A robotic mower shows its state on an LED display under this cover piece, which must be seen through, keep hose water out of the display's opening and stand sun and knocks. It lies on a flat PC-ABS pod top of 84 x 104 mm with 10 mm corners; from the middle of that face, the display's opening is 22 x 58 mm at x +19, and four round rubber keys, 11.8 mm across, rise 3.3 mm at x -16, y ±10.5 and ±31.5. The surrounding panel leaves 0.6 mm round the pod, and its surface is 2.5 mm above the pod's top. Yearly need: 150,000.

A clear piece that may be hit by a dropped tool points to polycarbonate; acrylic is clearer for longer in the sun but cracks sooner. Plain polycarbonate yellows and turns brittle outdoors, so the grade must be a UV-stabilised one. It is moulded in a polished two-plate tool with a wide, straight gate on the long edge next to the display. The melt then passes the display before it meets the key holes, and the weld lines behind these run away from it.

The plate follows the pod's outline and is 2.5 mm thick, so it ends flush with the panel and leaves no ledge for water. Its sides have 1° of draft and narrow upward, which keeps them clear of the panel's edge.

Four holes of 12.9 mm leave the keys about half a millimetre all round, enough not to rub. The keys stand 0.8 mm proud and can be found by touch. Over the display the plate is unbroken. It is glued to the pod, and that glue line is the display's only seal, so the back is left flat and plain for it.

CAD program (CadQuery, mm):

```python
"""Fascia."""

import cadquery as cq

DRAFT = 1.0
POD_L = 84
POD_W = 104
POD_CORNER = 10
FASCIA_T = 2.5
KEY_X = -16
KEY_PITCH = 21
KEYS = 4
KEY_D = 12


def key_places():
    return [(KEY_X, (k - (KEYS - 1) / 2) * KEY_PITCH) for k in range(KEYS)]


fascia = (
    cq.Workplane("XY")
    .placeSketch(cq.Sketch().rect(POD_L, POD_W).vertices().fillet(POD_CORNER))
    .extrude(FASCIA_T, taper=DRAFT)
)
keys = (
    cq.Workplane("XY")
    .pushPoints(key_places())
    .circle((KEY_D + 0.9) / 2)
    .extrude(FASCIA_T, taper=DRAFT)
)

result = fascia.cut(keys)
```
